- Drives a buoyancy piston along a turning screw, 8 mm with 1.5 mm lead. The thread ends in a relief 3 mm short of the screw's collar, and the nut runs right up to the collar. Load 2,950 N toward the screw's collar, at 1 mm/s; screw torque up to 3 N m.
- Datum: screw axis; angles from starboard over the top.
- It closes the piston's tail: skirt bore 31 mm, running in a 34 mm cylinder.
- Four fixed rods, 4 mm thick, at 12.3 mm radius and 30, 150, 210 and 330°, stop it from turning. The nut loads them up to 58 mm from their roots, and they bend.
- A 3 mm switch stem at 10.5 mm radius and 270° must never be touched.
- A magnet of 3 x 2 mm sits in the aft face at 9.5 mm radius, 305°.
- Air must pass through as the piston moves.
- Greased, in damp salty air. Five a year.

Bronze runs well on a steel screw under grease, and the piece is mostly round, so it is turned and then drilled and slotted. An 8 mm body with an 8 mm boss gives 16 mm of thread. Fully engaged, 2,950 N over about 191 mm² is 15 MPa. At the collar 3 mm of the nut lie over the relief; the other 13 mm have about 155 mm² and carry 19 MPa. At 1 mm/s the thread rubs at about 15 mm/s, or 0.9 m/min. Handbooks allow bronze on steel about 11 to 17 MPa in driven screws up to 3 m/min, and 17 to 24 MPa only in hand presses, so 19 MPa is too much. The boss must grow forward from 8 to 11 mm, into the hollow piston: then 16 mm of thread stay engaged at the collar and carry 15 MPa. With the piston fully out the longer boss passes the screw's tip by 2 mm, and 16 mm still engage.

The body fits the piston's skirt. A 2 mm flange of 33.9 mm diameter takes the skirt's push and guides the tail in the cylinder.

The rods pass through 4.3 mm holes. At 3 N m each takes 3000 / (4 × 12.3) = 61 N, and over 58 mm that bends it by about 1.6 mm, so the nut winds round a little. A round hole for the stem would then rub. I give it a slot 4 mm wide and 7.2 mm long across the radius. That leaves the stem 2.1 mm each way, and with the play of the rods' holes the nut moves about 1.5 mm there. A 3.1 mm hole at the top passes the air.

The model, in OpenSCAD:

```openscad
// Piston nut. Its flange guides the piston's tail, and four hardened rods take the screw's torque.

$fn = 96;

PISTON_R = 17;
GUIDE_R = 12.3;
GUIDE_D = 4;
GUIDE_ANGLES = [30, 150, 210, 330];
STEM_R = 10.5;
VENT_ANGLE = 90;
STEM_ANGLE = 270;
PISTON_MAGNET = [9.5, 305];
NUT_L = 8;
NUT_FLANGE = 2;
NUT_BOSS = 8;

SKIRT_R = PISTON_R - 1.5;
// Points are [r, x].
NUT_SECTION = [
    [4, -NUT_BOSS],
    [6, -NUT_BOSS],
    [6.5, 0.5 - NUT_BOSS],
    [6.5, 0],
    [SKIRT_R - 0.3, 0],
    [SKIRT_R - 0.03, 1],
    [SKIRT_R - 0.03, NUT_L - NUT_FLANGE],
    [PISTON_R - 0.06, NUT_L - NUT_FLANGE],
    [PISTON_R - 0.06, NUT_L - 0.3],
    [PISTON_R - 0.36, NUT_L],
    [4, NUT_L]
];
STEM_SLOT_W = 4;
STEM_SLOT_SWAY = 1.6;  // the nut may wind up against its rods without touching the switch stem

eps = 0.2;

function polar(r, angle) = [r * cos(angle), r * sin(angle)];

// A hole that enters the flange's face, with its drill point.
module bore(r, angle, d, depth) {
    translate([each polar(r, angle), NUT_L])
        rotate_extrude()
            polygon([[0, eps], [d / 2, eps], [d / 2, -depth], [0, -depth - 0.3 * d]]);
}

module stem_slot() {
    translate([each polar(STEM_R, STEM_ANGLE), -eps])
        linear_extrude(NUT_L + 2 * eps)
            hull()
                for (side = [-1, 1])
                    translate([side * STEM_SLOT_SWAY, 0])
                        circle(d = STEM_SLOT_W);
}

// The nut is turned about z, then laid along x.
rotate([90, 0, 90])
    difference() {
        rotate_extrude() polygon(NUT_SECTION);
        stem_slot();
        for (a = GUIDE_ANGLES)
            bore(GUIDE_R, a, GUIDE_D + 0.3, NUT_L + 0.5);
        bore(STEM_R, VENT_ANGLE, 3.1, NUT_L + 0.5);
        bore(PISTON_MAGNET[0], PISTON_MAGNET[1], 3.1, 2.1);
    }
```
